An air cylinder needs a place for its type marking, on a body with little flat surface.

- Place: one rounded corner lobe, 43.5 mm long, beside the air ports. The body is 29 mm square.
- Measured from the body's centreline, each of the lobe's two outer flats runs from 8.2 to 12.0 mm. Between them lies a 45° chamfer about 3 mm wide, with edges rounded to 1 mm.
- Beyond 8.2 mm, toward the centre, the surface rounds off into a groove.
- The marking must be visible from the port side and from the adjoining side.
- It may add at most 0.2 mm to the body's width.
- Indoor use, with some grease and handling, from -5 to 60 °C.
- 10,000 a year, applied by hand.

No single face of the lobe is wide enough for a useful marking, so the label wraps over both flats and the chamfer. That gives a strip about 10 mm wide and 20 mm long, which can be seen from both sides.

It is 0.1 mm polyester film with adhesive. The film resists grease and adds half the permitted thickness. A steel-rule die cuts it flat, and it is rolled round the lobe's two edges by hand.

Each leg is 3.5 mm long and ends 8.87 mm from the centreline, 0.66 mm short of where the surface starts to round off. Placing by hand can be 0.5 mm out, which this allows for. Legs of 4.1 mm would end only 0.06 mm short, and an edge could hang over the groove and lift. The four corners have a 1 mm radius, since sharp ones lift first. Whether the film stays down on the 1 mm bends is to be tested.

The model, in build123d:

```python
"""Label. Film that is wrapped round the lobe at +X, +Y.

The Z axis is the body's centreline, and the ports face +Y. Z = 0 is the label's front end,
12.5 mm behind the body's front face; the label runs back from there, toward -Z.
"""

from math import sqrt
from build123d import *

BODY_W = 29
ACROSS_CORNERS = 38
LOBE_R = 1
LABEL_L = 20
LABEL_LEG = 3.5  # on the top and on the side of the lobe; stays clear of the grooves when placed 0.5 mm out
LABEL_T = 0.1
LABEL_R = 1
HALF_W = BODY_W / 2
LOBE_CHAMFER = BODY_W - ACROSS_CORNERS / sqrt(2)


def chamfered_square():
    with BuildSketch() as square:
        Rectangle(BODY_W, BODY_W)
        chamfer(square.vertices(), LOBE_CHAMFER)
        fillet(square.vertices(), LOBE_R)
    return square.sketch


edge = HALF_W - LOBE_CHAMFER - LABEL_LEG
square = chamfered_square()
with BuildPart() as label:
    with BuildSketch():
        add(square)
        offset(amount=LABEL_T)
        add(square, mode=Mode.SUBTRACT)
        with Locations((edge, edge)):
            Rectangle(HALF_W, HALF_W, align=Align.MIN, mode=Mode.INTERSECT)
    extrude(amount=LABEL_L, dir=(0, 0, -1))
    fillet([e for e in label.edges() if abs(e.length - LABEL_T) < 1e-3
            and abs(min(e.center().X, e.center().Y) - edge) < 1e-3], LABEL_R)

result = label.part
```
